The bar ties the two girders of a robot's floor track together at the track's end, and the track is lifted by it. The girders are 76.2 mm square steel tubes with 16 mm corner radii, centred 335 mm either side of the bar's middle; the bar is welded onto their tops, its outer side flush with their ends, and a sheet cover lies flat against both. Two M12 eye bolts with 20.5 mm shanks stand at ±156 mm, over welded props, and each lifts up to 2.2 kN. A buffer block bears against the inner side over each girder with up to 14 kN. The outer side takes an M5 cover screw at ±335 mm, 11 mm above the girders, and the top takes a tag plate with M4 screws at -42 and +2 mm, 9 mm from the outer edge. We need 80 a year for an indoor cleanroom.

The bar has to weld to the girders, hold eye bolt threads and stop the buffer blocks. Flat S235 bar, sawn to length, does all three with no more than drilling and tapping, and is painted with the frame.

It is 714.2 mm long, so each end stops where the girder's outer corner radius begins and the bar rests on flat metal. Buffer block and cover lie flat against its sides over the girders, so no weld bead may stand there. Each girder gets one bead across the bar's end and one under the bar, in the hollow over the girder's inner corner radius. With a 4 mm throat the two have 2 × 50.8 × 4 = 406 mm², and a block's 14 kN shears them with about 34 MPa. The thickness of 22.2 mm takes the whole 20.5 mm shank of an eye bolt.

If the props carried nothing, an eye's 2.2 kN at 179 mm from the girder would give 394 N m. Across the 12 mm hole the 50.8 mm wide section has 3,190 mm³, so the stress is about 123 MPa, well under the 225 MPa at which S235 of this thickness yields.

The buffer blocks press on the edge of the bar, straight over the girders, so their force goes into the welds without bending the middle. The M5 and M4 threads are blind.

CAD program (CadQuery, mm):

```python
"""End bar."""

import cadquery as cq

SIDES = (-1, 1)


def both(*values):
    return [side * v for v in values for side in SIDES]


PITCH = {3: 0.5, 4: 0.7, 5: 0.8, 6: 1, 8: 1.25, 10: 1.5, 12: 1.75, 16: 2, 20: 2.5}  # ISO metric coarse
TAP_DRILL = {3: 2.5, 4: 3.3, 5: 4.2, 6: 5, 8: 6.8, 10: 8.5, 12: 10.2, 16: 14, 20: 17.5}
GIRDER_SIZE = 76.2
GIRDER_RADIUS = 16
GIRDER_X = 335
END_WIDTH = 50.8
END_BAR_THICK = 22.225
EYE_X = 156
TAG_X = -20
TAG_SCREWS = both(22)


def tapped(body, d, depth, face, points, run_on=3):
    """Blind threads; the tap drill runs some pitches on."""
    return (
        body.copyWorkplane(face)
        .pushPoints(points)
        .hole(d, depth)
        .pushPoints(points)
        .hole(TAP_DRILL[d], depth + run_on * PITCH[d])
    )


TAG_Y = -END_WIDTH / 2 + 9

top = cq.Workplane("XY", origin=(0, 0, END_BAR_THICK))
front = cq.Workplane("XZ", origin=(0, -END_WIDTH / 2, END_BAR_THICK / 2))

part = (
    cq.Workplane("XY")
    .box(
        2 * (GIRDER_X + GIRDER_SIZE / 2 - GIRDER_RADIUS),
        END_WIDTH,
        END_BAR_THICK,
        centered=(True, True, False),
    )
    .copyWorkplane(top)
    .pushPoints([(x, 0) for x in both(EYE_X)])
    .hole(12)
)
part = tapped(part, 5, 11, front, [(x, 0) for x in both(GIRDER_X)])
part = tapped(part, 4, 9, top, [(TAG_X + x, TAG_Y) for x in TAG_SCREWS])

result = part
```
